Fat from a grill's whole firebox falls into one drawer. This part is its container; a separate front plate carries the visible face.

Datum: the floor of the two side tracks, on the centre line, at the rear stop.
- The tracks are channels, 858 mm apart between their webs and 22 mm high inside.
- The front plate's inner face is 517 mm in front of the stop. The part is welded to it.
- Fat drips 400 mm to each side of the centre, along the whole firebox, and from a rear lip 15 mm in front of the stop. The lip's edge is 24 mm above the datum.
- It must hold 5 litres with some height to spare when pulled, and stay tight.
- It slides right out, is carried by hand and is scrubbed.
- Hot fat and water. 1,500 a year.

The drips fall almost to the tracks, so the container has to fill the space between them. It is 855 mm wide, which leaves 1.5 mm at each side, and 20 mm high, which leaves 2 mm under the tracks' upper flanges and 4 mm under the rear lip.

Inside it measures 852.6 x 514.9 x 18.8 mm, or 8.3 litres to the brim. The required 5 litres stand 11.4 mm deep, with 7 mm left for slopping when the drawer is pulled gently and level.

That is little for hot fat. A tilt of 1 degree from side to side, or of 1.6 degrees from back to front, brings 5 litres to the brim. The 2 mm of play in the tracks allows the second once less than 70 mm of the pan is still in them, and nobody carries a pan this wide so level. The grill's instructions must therefore say: let the fat cool, draw the pan half out with its front held up, ladle out the liquid, and only then take the pan away.

A drawn pan of this size would need large dies for 1,500 pieces a year. I cut one blank of 1.2 mm 304 by laser, deburr its edges all round, because hands grip and scrub the rim, fold up four walls and weld the corners tight. There are then only four short seams, and none in the floor.

The side walls run in the tracks themselves, so no runners are needed. The rear wall meets the stop, and the front wall lies flat on the front plate for welding.

The model, in CadQuery:

```python
"""Tray pan. The brief's datum lies at (0, 464.5, 11.5) in this model, and the front is toward -Y."""

import cadquery as cq

T, SKIN = 1.5, 1.2  # structure; skins and covers
BOX_BACK = 466
GUIDE = 432
GUIDE_FOOT = 8.5
PAN_FLOOR = GUIDE_FOOT + 2 * T
FACE = -54
PAN_HALF = GUIDE - 2 * T - 1.5
PAN_H = 20


def bent(plane, low, high, floor, height, t):
    """The section of a bent sheet: a channel from low to high, open at the top, with the metal inside."""
    inner, outer = t, 2 * t
    top = floor + height
    return (
        plane.moveTo(low, top)
        .lineTo(low, floor + outer)
        .tangentArcPoint((outer, -outer))
        .lineTo(high - outer, floor)
        .tangentArcPoint((outer, outer))
        .lineTo(high, top)
        .lineTo(high - t, top)
        .lineTo(high - t, floor + outer)
        .tangentArcPoint((-inner, -inner))
        .lineTo(low + outer, floor + t)
        .tangentArcPoint((-inner, inner))
        .lineTo(low + t, top)
        .close()
    )


def facing(y):
    """A workplane at y, in (x, z); it extrudes toward the front."""
    return cq.Workplane("XZ", origin=(0, y, 0))


floor, front, back = PAN_FLOOR, FACE + SKIN, BOX_BACK - T

# the corner gaps are welded up tight; the beads are left off
pan = bent(cq.Workplane("YZ"), front, back, floor, PAN_H, SKIN).extrude(PAN_HALF - 2 * SKIN, both=True)
sides = bent(facing(back - 2 * SKIN), -PAN_HALF, PAN_HALF, floor, PAN_H, SKIN).extrude(back - front - 4 * SKIN)

result = pan.union(sides)
```
